On a stirrer's probe stand an upright 8 mm rod and a level 7 mm arm cross at right angles, and one clamp has to hold them together while letting the user set height and reach separately. The arm carries a 150 g probe 111 mm along from the rod; the user tightens by hand, often in gloves and without tools, with about 400 N mm. The clamp is splashed by boiling vessels and wiped with water or 70% ethanol, and 20,000 are made a year.

Height and reach are set separately, so each rod gets its own hole and its own M6 hand screw, one from each end of a round body 18 mm across and 46 mm long.

The body is turned and tapped from 6061-T6 bar, its two crossing holes are milled, and it is anodised black against water and ethanol.

Each hole is pear-shaped: 8.6 mm wide where the rod slides, narrowing to a 52 degree vee toward the middle. The screw pushes the rod into the vee, so an 8 mm rod and a 7 mm arm both seat without play, and either hole takes either one.

At 400 N mm a screw presses with about 400 / (0.2 × 6) = 333 N. The 8 mm rod then lies on two lines about 16 mm long, which resist the tilt from the probe's 0.15 × 9.81 × 111 = 163 N mm. The grip against sliding is still to be tested.

The holes' wide ends are centred 11.5 mm from the ends, which leaves 7.2 mm of thread, or seven turns.

The part in build123d (millimetres):

```python
"""Boss head. Lies along x; its two eyes cross at right angles."""

import math
from build123d import *

DOWN = (Align.CENTER, Align.CENTER, Align.MAX)


def polar(r, angle):
    return r * math.cos(math.radians(angle)), r * math.sin(math.radians(angle))


HEAD_D, HEAD_L, HEAD_THREAD, HEAD_CHAMFER = 18, 46, 6, 0.5
EYE_D, EYE_AT, VEE_D, VEE_AT = 8.6, 11.5, 4.2, 16.5  # pear-shaped holes, from the boss head's ends
EYE_LEAN = math.degrees(math.asin((EYE_D - VEE_D) / 2 / (VEE_AT - EYE_AT)))


def pear():
    """A rod's eye, which narrows to a vee toward the boss head's middle."""
    (ex, ey), (vx, vy) = polar(EYE_D / 2, 90 + EYE_LEAN), polar(VEE_D / 2, 90 + EYE_LEAN)
    eye, vee = HEAD_L / 2 - EYE_AT, HEAD_L / 2 - VEE_AT
    with BuildSketch() as face:
        with BuildLine():
            ThreePointArc((eye + ex, -ey), (eye + EYE_D / 2, 0), (eye + ex, ey))
            Line((eye + ex, ey), (vee + vx, vy))
            ThreePointArc((vee + vx, vy), (vee - VEE_D / 2, 0), (vee + vx, -vy))
            Line((vee + vx, -vy), (eye + ex, -ey))
        make_face()
    return face.sketch


with BuildPart() as head:
    Cylinder(HEAD_D / 2, HEAD_L, rotation=(0, 90, 0))
    chamfer(head.edges().filter_by(GeomType.CIRCLE), HEAD_CHAMFER)
    for plane in (Plane.XY, Plane((0, 0, 0), x_dir=(-1, 0, 0), z_dir=(0, 1, 0))):
        with BuildSketch(plane):
            add(pear())
        extrude(amount=HEAD_D, both=True, mode=Mode.SUBTRACT)
        with Locations(plane.location * Location((HEAD_L / 2, 0, 0), (0, 90, 0))):
            Cylinder(HEAD_THREAD / 2, EYE_AT, align=DOWN, mode=Mode.SUBTRACT)

result = head.part
```
